- Closes the filler of a 5-litre water tank; opened and shut by hand, about 1 N m, often with wet fingers.
- Datum: the neck's axis and its top edge, z 0, outward positive. The axis leans 30° from vertical.
- Neck: male thread, 98 over its crests, pitch 3, from z 0 down to −9.
- A strainer hangs in the neck. Its rim, 94 across and 2 thick, lies on the edge and must be held down. Inside it 83 are free, 40 deep.
- The console's raised land, 118 across, lies at z −30.
- The tank must breathe as its level changes, but keep dust and splashes out.
- Water or 15% glycol, 5 to 40 °C.
- 3,000 a year.

Wet hands and a large thread call for a good hold more than for strength: 1 N m on a 104 mm cap is only 19 N at the rim. PP stands the glycol and moulds with its thread in one shot: a threaded sleeve unscrews round a fixed core, which shapes the undersides of bar and scoops.

The walls are 3 mm, and about 2 mm under the flutes. Three turns of thread draw a flat seat onto the strainer's rim, which holds it down. A wedge-shaped groove, 0.5 deep at its steep side, crosses this seat, so air passes there and then winds out along the thread, a path that dust and splashes hardly follow. The end of the turning sleeve forms this groove and backs out only 3 a turn: with two steep sides, it would plough through the seat for 60° before it is 0.5 clear. So the groove's floor is a flat ramp, which runs out over 70° or more toward the side to which the sleeve turns. It falls by 2.7 a turn at most, less than the sleeve's 3, and the sleeve comes free at once. The seat still holds the strainer's rim over some 280°.

For the grip, two scoops leave a bar 16 wide across the top, and 30 shallow flutes surround the rim. The scoops are about 15 deep. Their undersides dip about 7 below the neck's edge, into the free room of the strainer, which keeps the cap low: its crown stands 11 above that edge.

CAD program (CadQuery, mm):

```python
"""Cap. Its z runs outward along the neck's axis, and the neck's top edge lies at z 31."""

import math
import cadquery as cq

ROOT_R = 0.8
NECK_THREAD, THREAD_LOW, NECK_TOP = (98, 3), 22, 31  # three turns
CAP_D, CAP_LOW, CAP_TOP, CAP_WALL, CAP_FLUTES, FLUTE_R, FLUTE_DEPTH, CAP_BEAD = 104, 11, 36, 3, 30, 6.5, 0.9, (1.2, 1.5)
DOME_D, DOME_H, CAP_BAR, SCOOP_R, SCOOP_DEPTH = 80, 6, 15, 42, 17
SEAT_R = 43
BREATHER = (55, 0.5)  # the ramp's run and depth
RIM_T = 2


def outline(points):
    """A sketch through corners (u, v) or (u, v, radius)."""
    sketch = cq.Sketch().polygon([p[:2] for p in [*points, points[0]]])
    for u, v, r in (p for p in points if len(p) == 3):
        sketch = sketch.vertices(cq.selectors.NearestToPointSelector((u, v, 0))).fillet(r).reset()
    return sketch


def turn(profile, plane="XZ"):
    """Revolves corners (r, z) about z."""
    return cq.Workplane(plane).placeSketch(outline(profile)).revolve(360, (0, 0), (0, 1))


def closed(profile, r=0):
    """A turned profile, shut at the radius r."""
    return [(r, profile[0][1]), *profile, (r, profile[-1][1])]


def cap_form(inset):
    """The domed cap with two finger scoops beside a bar, or the room under the dome."""
    r, bar, crown = CAP_D / 2, CAP_BAR / 2 - inset, CAP_TOP + DOME_H - inset
    low, high = crown - SCOOP_DEPTH - 2, CAP_TOP + 2 * DOME_H
    lean = (high - low) * math.tan(math.radians(5))
    wall = [(SEAT_R + 0.5, CAP_LOW), (SEAT_R, CAP_TOP - inset, ROOT_R)] if inset else [(r + 0.5, CAP_LOW), (r, CAP_TOP, 2.5)]
    dome = turn(closed([*wall, (DOME_D / 2, CAP_TOP - inset, 10), (DOME_D / 4, crown, 125)]), "YZ")

    above = cq.Workplane(origin=(0, 0, high)).box(CAP_D * 2, CAP_D * 2, CAP_D * 2, centered=(True, True, False))
    grip = (
        cq.Workplane("YZ")
        .polyline([(bar + lean, low), (bar, high), (-bar, high), (-bar - lean, low)])
        .close()
        .extrude(r, both=True)
    )
    scoops = (
        cq.Workplane(origin=(0, 0, CAP_TOP + DOME_H - SCOOP_DEPTH + SCOOP_R))
        .sphere(SCOOP_R + inset)
        .cut(above)
        .cut(grip)
        .edges("not >Z")
        .fillet(2 + inset)
    )

    # the rims of the scoops, without the dome's seam and circles
    return (
        dome.cut(scoops)
        .edges()
        .filter(lambda e: e.Center().z > crown - 5 and bar < abs(e.Center().y) < 30)
        .fillet(1.2)
    )


outside, room = cap_form(0), cap_form(CAP_WALL)
bore, seat, bead = NECK_THREAD[0] / 2, NECK_TOP + RIM_T, CAP_D / 2 + CAP_BEAD[0]

neck = turn(closed([(bore + 0.6, CAP_LOW), (bore + 0.4, THREAD_LOW - 0.5), (bore, THREAD_LOW), (bore, seat, ROOT_R)], SEAT_R - 1))

flute = cq.Solid.makeCone(FLUTE_R - 0.5, FLUTE_R + 0.2, CAP_TOP - CAP_LOW + 2)
flutes = (
    cq.Workplane(origin=(0, 0, CAP_LOW - 1))
    .polarArray(CAP_D / 2 + FLUTE_R - FLUTE_DEPTH, 0, 360, CAP_FLUTES)
    .eachpoint(lambda loc: flute.moved(loc), True)
)

lip = turn(closed([(bead, CAP_LOW), (bead - 0.1, CAP_LOW + CAP_BEAD[1], 0.5)], bore + 1), "YZ")

# the tank breathes across the seat and along the thread; the mould's sleeve turns toward -y here
# and backs out 3 a turn, so the groove runs out that way in a ramp that falls more gently
run, depth = BREATHER
ring = turn([(SEAT_R - 2, seat - 1), (bore - 0.5, seat - 1), (bore - 1.5, seat + 1), (SEAT_R - 1, seat + 1)], "YZ")
ramp = (
    cq.Workplane("YZ")
    .polyline([(run / 2, seat - 0.2 * depth), (run / 2, seat + depth), (-0.7 * run, seat - 0.2 * depth)])
    .close()
    .extrude(CAP_D)
)
breather = ring.intersect(ramp)

result = outside.cut(room).cut(neck).cut(flutes).union(lip).cut(breather)
```
